- The male contact of a solar connector: 30 A, 2,000,000 a year.
- Distances are from the cable end.
- Cable: stranded, 2.5 to 6 mm², fixed with an open-barrel hand tool.
- Mating part: a ring of spring leaves with a 3.7 mm waist. It needs a pin of 4.0 mm within 0.05, smooth and led in at the tip.
- Touch safety and reach put the tip at 30 to 31 mm.
- Housing: bore 6.2 mm from 10.4 to 12.6; 5.4 from 13 to 15.3; then a cone to 4.2 at 17.1. The cone must stop the contact going forward, within 0.5 mm of its latched place.
- Latch: three spring fingers, 1.8 mm wide and 0.15 thick, end at 10.3 mm and press inward to about 5 mm across. They must be pushed aside on entry, then hold a 40 N tug at any angle.

An open crimp barrel needs thin wings, while the pin should be round and stiff. Turning from bar does not give folded wings, so the contact is trimmed from copper strip, drawn to a U and closed on a mandrel. Closing does not thicken the wall, so the strip is rolled or milled in steps first: 0.35 mm for the crimp, 1.2 mm for the collar and 0.6 mm for the pin. The closing tools strike the outer shape; tumbling and silver plating follow.

The mandrel has to draw out, so the bore is a straight 2.8 mm through collar and pin. That leaves 0.6 mm of wall and 6.4 mm² in the 4.0 mm pin, and 1.2 mm in the 5.2 mm collar.

A cone 1.8 mm long joins the two and meets the housing's cone about 0.4 mm past the latched place. Four barbs on the collar rise 0.35 mm and end square at 10.5 mm, just ahead of the fingers. Their sides are square to the die, so it can release them.

The crimp's wall is 0.35 mm, with flared wings and four grooves to grip the strands. The tip lies at 30.5 mm, with a rounded nose.

The part in FreeCAD (millimetres):

```python
"""Pin contact."""

import FreeCAD as App
import Part
from FreeCAD import Vector
from math import asin, cos, radians, sin, tan

DRAFT = 1
STRIP_T, TUBE_D, TUBE_FROM, SEAM = 0.35, 5.2, 8.2, 0.06
CRIMP_L, CRIMP_R, CRIMP_DROP = 5, 1.8, 0.4  # open barrel for 2.5 to 6 mm2
WING_H, WING_FLARE, WING_BEVEL, WING_CORNER = 3.2, 14, 0.6, 0.7
RIBS, RIB_PITCH, RIB_W, RIB_H, RIB_TO = 4, 1, 0.45, 0.12, 1.6
NECK_DROP, NECK_R, RAMP_TO = 0.4, 1.4, 7
BARB_AT = 10.5
BARB_L = 2
BARB_H = 0.35
SOCKET_CONTACT_L = 37
PIN_CONTACT_L, PIN_D, PIN_L, PIN_CONE_L, PIN_NOSE_L, PIN_TIP_D = 30.5, 4, 13.5, 1.8, 1, 2.9
PIN_BARB_FROM, PIN_BARB_TO = 1.3, 2.4
PIN_BORE_D = 2.8  # straight, so that the mandrel draws out: the collar is thicker than the pin
TUBE_R = TUBE_D / 2
BAND_R = TUBE_R - STRIP_T


def rise(run, angle):
    return run * tan(radians(angle))


def polyline(*outline, y=0):
    """The wire through (x, z) points."""
    return Part.makePolygon([Vector(x, y, z) for x, z in outline])


def turned(*outline):
    """The solid of an (x, radius) outline about the x axis."""
    face = Part.Face(polyline(*outline, outline[0]))
    return face.revolve(Vector(0, 0, 0), Vector(1, 0, 0), 360)


def trough(x, radius, knee=WING_H, drop=0, flare=DRAFT):
    """The section at x of the room within a round root and two wings, which flare up to the knee."""
    root_y = radius * cos(radians(flare))
    root_z = -drop - radius * sin(radians(flare))
    start, end = Vector(x, -root_y, root_z), Vector(x, root_y, root_z)
    root = Part.Arc(start, Vector(x, 0, -drop - radius), end).toShape()
    y = root_y + rise(knee - root_z, flare)
    wings = Part.makePolygon([end, Vector(x, y, knee), Vector(x, y, TUBE_D),
                              Vector(x, -y, TUBE_D), Vector(x, -y, knee), start])
    return Part.Wire([root] + wings.Edges)


def crimp_form(inside=False):
    """What the outer or inner face of the crimp encloses; the wings' tips are bevelled outside, so that they curl in the tool."""
    inset, knee = (STRIP_T, WING_H) if inside else (0, WING_H - WING_BEVEL)
    barrel = Part.Face(trough(0, CRIMP_R - inset, knee, CRIMP_DROP, WING_FLARE)).extrude(Vector(CRIMP_L, 0, 0))
    # Step up to the tube
    step = Part.makeLoft([trough(CRIMP_L, CRIMP_R - inset, knee, CRIMP_DROP, WING_FLARE),
                          trough(RAMP_TO, TUBE_R - inset, knee)], True, True)
    form = barrel.fuse(step).removeSplitter()
    # Grooves inside bite the strands, and stand out as ribs
    rib = Part.makeLoft([trough(CRIMP_L / 2 + x, CRIMP_R - inset + height, RIB_TO, CRIMP_DROP, WING_FLARE)
                         for x, height in ((-RIB_W, -RIB_H), (0, RIB_H), (RIB_W, -RIB_H))], True, True)
    for i in range(RIBS):
        form = form.fuse(rib.translated(Vector((i - (RIBS - 1) / 2) * RIB_PITCH, 0, 0)))
    return form.removeSplitter()


def contact_side():
    """The outline of wings, neck and tube from the side."""
    outline = polyline((0, -TUBE_D), (SOCKET_CONTACT_L, -TUBE_D), (SOCKET_CONTACT_L, TUBE_D), (TUBE_FROM, TUBE_D),
                       (TUBE_FROM, -NECK_DROP), (CRIMP_L, -NECK_DROP), (CRIMP_L, WING_H), (0, WING_H), (0, -TUBE_D),
                       y=-TUBE_D)
    side = Part.Face(outline).extrude(Vector(0, 2 * TUBE_D, 0))
    for z, radius in ((WING_H, WING_CORNER), (-NECK_DROP, NECK_R)):
        # The two edges across the part at this height
        corners = [e for e in side.Edges
                   if abs(e.CenterOfMass.y) < 0.01 and abs(e.CenterOfMass.z - z) < 0.01]
        side = side.makeFillet(radius, corners)
    return side


def pin_form():
    """The outside of barbs, collar, cone, pin and round nose."""
    root = PIN_CONTACT_L - PIN_L
    # Four barbs, coined out of the collar, their sides square to the die
    ring = turned((BARB_AT, 0), (BARB_AT, TUBE_R + BARB_H), (BARB_AT + BARB_L, TUBE_R), (BARB_AT + BARB_L, 0))
    barbs = [ring.common(Part.makeBox(root, PIN_BARB_TO - PIN_BARB_FROM, 2 * TUBE_D, Vector(0, y, -TUBE_D)))
             for y in (PIN_BARB_FROM, -PIN_BARB_TO)]

    # The nose's arc leaves the pin tangentially
    nose_from = PIN_CONTACT_L - PIN_NOSE_L
    nose_drop = (PIN_D - PIN_TIP_D) / 2
    nose_r = (PIN_NOSE_L ** 2 + nose_drop ** 2) / (2 * nose_drop)
    half = asin(PIN_NOSE_L / nose_r) / 2
    nose = Part.Arc(Vector(nose_from, 0, PIN_D / 2),
                    Vector(nose_from + nose_r * sin(half), 0, PIN_D / 2 - nose_r * (1 - cos(half))),
                    Vector(PIN_CONTACT_L, 0, PIN_TIP_D / 2)).toShape()
    rest = polyline((PIN_CONTACT_L, PIN_TIP_D / 2), (PIN_CONTACT_L, 0), (RAMP_TO, 0), (RAMP_TO, TUBE_R),
                    (root - PIN_CONE_L, TUBE_R), (root, PIN_D / 2), (nose_from, PIN_D / 2))
    pin = Part.Face(Part.Wire([nose] + rest.Edges)).revolve(Vector(0, 0, 0), Vector(1, 0, 0), 360)
    return pin.fuse(barbs).removeSplitter()


contact = crimp_form().cut(crimp_form(inside=True))
contact = contact.fuse(pin_form()).removeSplitter()
contact = contact.cut(turned((RAMP_TO, 0), (RAMP_TO, BAND_R), (TUBE_FROM, BAND_R), (TUBE_FROM, PIN_BORE_D / 2),
                             (PIN_CONTACT_L, PIN_BORE_D / 2), (PIN_CONTACT_L, 0)))
contact = contact.common(contact_side())
# Seam
contact = contact.cut(Part.makeBox(PIN_CONTACT_L, SEAM, TUBE_D, Vector(0, -SEAM / 2, 0)))

result = contact.removeSplitter()
Part.show(result)
```
